In a peristaltic rotor, six 2 mm steel needles on a 22 mm circle roll over eight stretched silicone tubes. This disc supports the needles at mid-length, where each presses inward with about 11 N, or 13 N with every tube at its tightest, for half of every turn, at 240 rpm and without grease. It sits on a 7.96 mm shaft and is driven through a flat 3.5 mm from the axis, 5 mm long, at the disc's mid-plane and midway between two needles. The nearest tubes run 7 mm either side of that plane and reach out to 13 mm radius; they must not wander across. Between needles the tubes stay outside 10 mm radius. We build 1,000 rotors a year.

Needles that roll dry need a bearing plastic, so the disc is turned from acetal bar and then drilled. At 8 mm thick it sees 11 / (2 x 8) = 0.69 MPa. The needles' surface moves at 0.30 m/s for half of each turn, which gives about 0.10 MPa m/s. That is at the usual limit for dry acetal, and 13 N goes past it, so wear has to be tested.

The needle holes are 2.1 mm and go right through. The rim is 30 mm across and stands 2 mm above the tubes, which keeps the two groups apart.

Hubs of 14 mm diameter stretch the bore to 24 mm. With 0.04 mm of play on the shaft, the rim can then tilt 0.025 mm, against 0.075 mm on the 8 mm disc alone. The hubs pass well under the tubes. An M3 set screw enters from the rim between two needles and bears on the flat.

CAD program (build123d, mm):

```python
"""Middle disc."""

from math import cos, radians, sin
from build123d import *

Y = Vector(0, 1, 0)
Z = Vector(0, 0, 1)
CUT = Mode.SUBTRACT
NEEDLE_R = 11
NEEDLES = 6
DISC_D = 30
MIDDLE_T = 8
HUB = 12
NEEDLE_HOLE = 2.1


def facing(point, normal):
    return Plane(Vector(point), z_dir=normal).location


def shape(*corners):
    """A face through corners (x, y) or (x, y, radius)."""
    with BuildSketch() as sketch:
        Polygon(*[c[:2] for c in corners], align=None)
        for c in corners:
            if c[2:] and c[2]:
                fillet(sketch.vertices().sort_by_distance((*c[:2], 0))[0], c[2])
    face = sketch.face()
    return face if face.normal_at().Z > 0 else -face


def drill(points, along, *steps):
    """Holes at the points, in steps of (diameter, depth)."""
    for d, depth in steps:
        with Locations(*[facing(p, along) for p in points]):
            Cylinder(d / 2, depth, align=(Align.CENTER, Align.CENTER, Align.MIN), mode=CUT)


def turned(*profile):
    """A solid of revolution about z through (radius, z)."""
    with BuildPart() as body:
        revolve(Plane.XZ * shape(*profile), Axis.Z)
    return body.part


def needle_places():
    return [(NEEDLE_R * cos(radians(360 * k / NEEDLES)), NEEDLE_R * sin(radians(360 * k / NEEDLES))) for k in range(NEEDLES)]


hubs = (-1, 1)
thickness = MIDDLE_T
needle_depth = MIDDLE_T

r, t = DISC_D / 2, thickness / 2
hub = lambda side: [(7, side * t), (7, side * HUB), (4, side * HUB)] if side in hubs else [(4, side * t)]
with BuildPart() as part:
    add(turned(*hub(-1)[::-1], (r - 0.5, -t), (r, 0.5 - t), (r, t - 0.5), (r - 0.5, t), *hub(1)))
    drill([(x, y, t) for x, y in needle_places()], -Z, (NEEDLE_HOLE, needle_depth))
    drill([(0, -r, 0)], Y, (3, r))

result = part.part
```
